Two 6207-2RS ball bearings let the head of a wind turbine swing on its fixed upright shaft. I need the piece that keeps their inner rings apart.

The shaft's seat is 35.02 mm across. With the lower bearing's top face as zero, the upper bearing starts at 7 mm. A separate spacer between the outer rings has the same length, and its bore is 64 mm. The inner rings' faces are flat from 37 to about 46 mm across; outside that come the seals, which must not be touched.

The upper bearing is pressed down against this piece during assembly. In service it passes on up to 250 N of the head's weight. It sits between the two sealed bearings, where some damp can still get in. Yearly need: 1,500.

This is a plain ring whose length does the work. If it differed from the outer spacer, the two bearings could be loaded against each other, so both ends are faced to 7 mm.

The bore is 35.3 mm, which slides over the 35.02 mm seat without a press. The outside is 42.4 mm, a stock tube size that needs no turning and stays 1.8 mm a side inside the edge of the ring's flat face. With 0.3 mm chamfers the contact runs from 37 to 41.8 mm across, about 300 mm², so the head's weight puts under 1 MPa on it. The pressing force during assembly is the larger load, and a 3.5 mm wall of S355 takes it easily.

It is bored and parted from tube on a lathe, then zinc plated against the damp.

CAD program (build123d, mm):

```python
"""Yaw spacer."""

from itertools import pairwise
from build123d import *

DEBURR = 0.3
YAW_BEARING = (35, 72, 17)
YAW_D = 42.4
YAW_SPACER_L = 7
YAW_SPACER_BORE = YAW_BEARING[0] + 0.3


def outline(corners, plane=Plane.XY):
    """A polygon through corners (u, v) or (u, v, radius)."""
    with BuildSketch(plane) as sketch:
        points = [corner[:2] for corner in corners]
        clockwise = sum((b[0] - a[0]) * (b[1] + a[1]) for a, b in pairwise(points + points[:1])) > 0
        Polygon(*(points[::-1] if clockwise else points), align=None)
        for u, v, *radius in corners:
            if any(radius):
                fillet(sketch.vertices().sort_by_distance((u, v, 0))[0], radius[0])
    return sketch.sketch


def half_section(corners):
    """Half the section of a piece that is round about z: (radius, z) or (radius, z, corner radius)."""
    return outline(corners, Plane.XZ)


def ring_section(bore, outside, start, length):
    return half_section([(bore / 2, start), (outside / 2, start), (outside / 2, start + length), (bore / 2, start + length)])


bore = YAW_SPACER_BORE
outside = YAW_D
length = YAW_SPACER_L
edge = DEBURR

with BuildPart() as piece:
    revolve(ring_section(bore, outside, 0, length))
    if edge:
        chamfer(piece.edges().filter_by(GeomType.CIRCLE), edge)

result = piece.part
```
